- Six a year, one in the tip of each arm of a hexacopter.
- Job: give the motor's screws something solid to pull against, since the arm is a thin channel there.
- Arm: 12 mm wide, 1 mm walls, open below. It ends 440 mm from the aircraft's centre, where it is 9 mm deep; inward it deepens by 0.074 mm per mm. A floor strip closes it up to 405 mm.
- Motor: stands on the arm's top. Two M3 threads, 5.5 mm deep, at 415.5 and 434.5 mm from the centre, reached from below.
- Load: 21 N of lift, and up to 0.45 N m of torque about the upright motor axis midway between the screws.
- Nothing may hang below the arm's tip.
- Outdoors, in mist, under a warm motor.

Screwed against the bare channel, the motor would hang on a 1 mm wall. A solid block under that wall spreads the clamping force. I mill it from 6061-T6, because plastic would creep under the screw heads next to a warm motor.

The block is 33 mm long and 8 mm high, flush with the arm's end and lower edge at the tip. It is 9.8 mm wide in a 10 mm channel, which leaves 0.1 mm a side for adhesive. Its upper long edges have 0.8 mm chamfers to lead it in.

Two 3.4 mm holes match the motor. From below, 6 mm counterbores go 3.5 mm deep, so a 3 mm screw head sits 0.5 mm inside. That leaves 4.5 mm of block plus the 1 mm wall in the grip, and a 10 mm screw reaches 4.5 mm into the 5.5 mm thread.

Torque puts 0.45 / 0.019 = 24 N sideways on each screw.

The part in CadQuery (millimetres):

```python
"""Motor seat."""

import cadquery as cq

ROTOR_R = 425
SKIN = 1
M3_CLEAR = 3.4
ARM_TIP = 440
ARM_TIP_DEPTH = 9
FILL_W, FILL_CHAMFER = 9.8, 0.8              # blocks inside the arm
SEAT_L, SEAT_GRIP, SEAT_BORE = 33, 5.5, 6
MOTOR_HOLES = (19, 25)

MOTOR_SCREWS = [ROTOR_R - MOTOR_HOLES[0] / 2, ROTOR_R + MOTOR_HOLES[0] / 2]

# The upper corners are chamfered to lead it into the arm.
seat = (
    cq.Workplane("XY", origin=(ARM_TIP - SEAT_L, 0, -ARM_TIP_DEPTH))
    .box(SEAT_L, FILL_W, ARM_TIP_DEPTH - SKIN, centered=(False, True, False))
    .edges("|X and >Z")
    .chamfer(FILL_CHAMFER)
    .faces("<Z")
    .workplane(origin=(0, 0, 0))
    .pushPoints([(x, 0) for x in MOTOR_SCREWS])
    .cboreHole(M3_CLEAR, SEAT_BORE, ARM_TIP_DEPTH - SEAT_GRIP)
)

result = seat
```
